- Sits on one end of a stator tooth and keeps the coil off the iron where the wire turns round. Needed: 72,000 a year.
- Datum: the stack's end face, z = 0; y runs out from the shaft axis along the tooth.
- Tooth: 9 wide, from y = 35 to 51.5. The yoke behind it has a hole 2.5 across at y = 53.8.
- Slot liners 0.35 thick lie on both sides of the tooth and stand 3 out past the stack's end face.
- The stator bore has radius 33, and nothing may stand into it. The housing leaves radius 56.
- The next tooth stands 30° away, and a winding needle 2.6 across must pass between neighbours.
- Coil: 1.25 mm wire under tension, piled to z = 8 at the tooth's tip and 10.5 at its root.
- A circuit ring rests on the outer ends of the insulators at z = 12.5, between radius 34 and 54.
- 155 °C winding, flame-retardant.

The wire pulls inward on the saddle and sideways on whatever keeps it from sliding off, at winding temperature. Glass-filled PBT of grade V0, injection-moulded, suits that and the 72,000 a year.

A saddle 4 high carries the wire round the tooth's end, with R1 on its edges. It is 8.8 wide, so it never overhangs the 9 mm tooth into the slot liners, which keep the wire off the 0.1 of iron left uncovered on each side. I hollow it from below to keep its walls near 1.5.

Two cheeks, 1.5 thick, hold the coil. The inner one is 9 high, 1 above the coil. It is 14 wide, which leaves 3.8 to its neighbour for the needle. The outer one is 12.5 high and carries the circuit ring clear of the copper.

A foot behind the outer cheek lies on the yoke, and a peg 2.3 across and 3 long locates the part until the coil ties it down. All of it draws from the face on the stack.

The model, in CadQuery:

```python
"""Tooth insulator. A hollow saddle on the tooth's end between two cheeks, pegged into the yoke."""

import cadquery as cq

DRAFT = 1  # degrees, on the peg
CORE_DRAFT = 2  # degrees, in the hollow and on the foot
FLOOR_R = 0.8
TOOTH_W = 9
SLOT_TOP = 35
SLOT_FLOOR = 51.5
PEG_D = 2.5
PEG_Y = 53.8
PEG_L = 3
INSULATOR_PLAY = 0.2
SADDLE_H, SADDLE_R, CHEEK_T, INNER_CHEEK, OUTER_CHEEK, CAP_FOOT = 4, 1, 1.5, (14, 9), (22, 12.5), (10, 55.5, 1.5)


def saddle_hollow():
    floor = (
        cq.Sketch()
        .rect(TOOTH_W - INSULATOR_PLAY - 2 * CHEEK_T, SLOT_FLOOR - SLOT_TOP - 1)
        .vertices()
        .fillet(FLOOR_R)
    )
    return (
        cq.Workplane("XY", origin=(0, (SLOT_TOP + SLOT_FLOOR) / 2, 0))
        .placeSketch(floor)
        .extrude(SADDLE_H - CHEEK_T, taper=CORE_DRAFT)
    )


half, (foot_w, foot_y, foot_t) = (TOOTH_W - INSULATOR_PLAY) / 2, CAP_FOOT
saddle = [(-half, 0), (half, 0), (half - 0.1, SADDLE_H), (0.1 - half, SADDLE_H)]
insulator = (
    cq.Workplane("XZ", origin=(0, SLOT_TOP + 0.5, 0))
    .workplane(offset=1)
    .polyline(saddle)
    .close()
    .extrude(-(SLOT_FLOOR - SLOT_TOP + 1))
    .edges("|Y")
    .edges(">Z")
    .fillet(SADDLE_R)
)
for (width, height), y in ((INNER_CHEEK, SLOT_TOP - CHEEK_T / 2), (OUTER_CHEEK, SLOT_FLOOR + CHEEK_T / 2)):
    cheek = cq.Workplane("XY", origin=(0, y, 0)).rect(width, CHEEK_T).extrude(height, taper=0.75)
    insulator = insulator.union(cheek)
foot = (
    cq.Workplane("XY", origin=(0, (SLOT_FLOOR + 0.5 + foot_y) / 2, 0))
    .rect(foot_w, foot_y - SLOT_FLOOR - 0.5)
    .extrude(foot_t, taper=CORE_DRAFT)
)
peg = (
    cq.Workplane("XY", origin=(0, PEG_Y, 0))
    .circle((PEG_D - INSULATOR_PLAY) / 2)
    .extrude(-PEG_L, taper=DRAFT)
)
insulator = insulator.union(foot).union(peg).cut(saddle_hollow())

result = insulator
```
